A small circuit board distributes 12 V and data to the servos of a flying manipulator. It needs a housing that hangs under a flat plate between other units.

Take the housing's centre as datum, x across and y along.
- Plate above: two 3.4 mm holes at x 0, y ±42; screws come from above.
- Board: 33 × 74 × 1.6 mm, centred, with 3.2 mm holes at (-12, -24.3) and (-12, 33). Soldered pins stick out below.
- Sockets up to 9.4 mm high stand along the board's +x edge and open toward +x. Plugs are pushed, pulled and rocked there by hand.
- Two 4 mm supply wires rise from the board and leave toward -x.
- A converter's flank stands at x -21.
- The fuses and switches give off some heat. Dry air.
- Ten a year.

Ten boxes a year with posts, cut-outs and thin walls point to sintered nylon. PA12 also insulates the live pins.

The box is open toward the plate, which serves as its lid. It measures 38 × 92 × 27 mm with 1.6 mm walls, and its flank at x -19 clears the converter by 2 mm. Full-height posts, 7 mm across, stand at y ±42 and take thread-forming screws in 2.4 mm pilots; the plate pulls straight on them and not on the walls.

Two short posts carry the board 7 mm above the outside of the floor, so its pins hang free. Both board screws are on the -x side, and rocking a plug would bend the free edge. A ledge of the same height therefore runs under the outer 2 mm of the +x edge.

Above the board the +x wall is cut away over 74 mm for the plugs. The opposite wall is 11 mm lower over the same length, which lets the supply wires out and air through.

The model, in CadQuery:

```python
"""Bus box. Hangs under the top plate, open side up, and holds the bus board."""

import cadquery as cq

PILOT = 2.4
BOX = (38, 92, 27)
BOX_WALL = 1.6
BOX_SCREW_Y = 42
BUS_BOARD, BUS_LIFT, BUS_SCREWS = (33, 74, 1.6), 7, [(-12, -24.3), (-12, 33)]
UP = (True, True, False)
LOW = (False, True, False)

length, width, height = BOX
box_screws = [(0, s * BOX_SCREW_Y) for s in (-1, 1)]

box = cq.Workplane("XY").box(length, width, height, centered=UP).edges("|Z").fillet(2)
cavity = (
    cq.Workplane("XY", origin=(0, 0, BOX_WALL))
    .box(length - 2 * BOX_WALL, width - 2 * BOX_WALL, height, centered=UP)
    .edges("|Z")
    .fillet(1)
)
box = (
    box.cut(cavity)
    .union(cq.Workplane("XY").pushPoints(box_screws).circle(3.5).extrude(height))
    .union(cq.Workplane("XY").pushPoints(BUS_SCREWS).circle(3.5).extrude(BUS_LIFT))
    .cut(cq.Workplane("XY").pushPoints(BUS_SCREWS).circle(PILOT / 2).extrude(BUS_LIFT))
    .cut(
        cq.Workplane("XY", origin=(0, 0, height))
        .pushPoints(box_screws)
        .circle(PILOT / 2)
        .extrude(-10)
    )
)

# the leads leave over the long walls
box = box.cut(
    cq.Workplane("XY", origin=(0, 0, height - 11)).box(length + 2, BUS_BOARD[1], 11, centered=UP)
)
# the plugs go in from this side
box = box.cut(
    cq.Workplane("XY", origin=(length / 2, 0, BUS_LIFT + BUS_BOARD[2]))
    .box(2 * BOX_WALL, BUS_BOARD[1], height, centered=UP)
)
# a ledge under the sockets
box = box.union(
    cq.Workplane("XY", origin=(BUS_BOARD[0] / 2 - 2, 0, 0))
    .box(length / 2 - BUS_BOARD[0] / 2 + 2, BUS_BOARD[1], BUS_LIFT, centered=LOW)
)

result = box
```
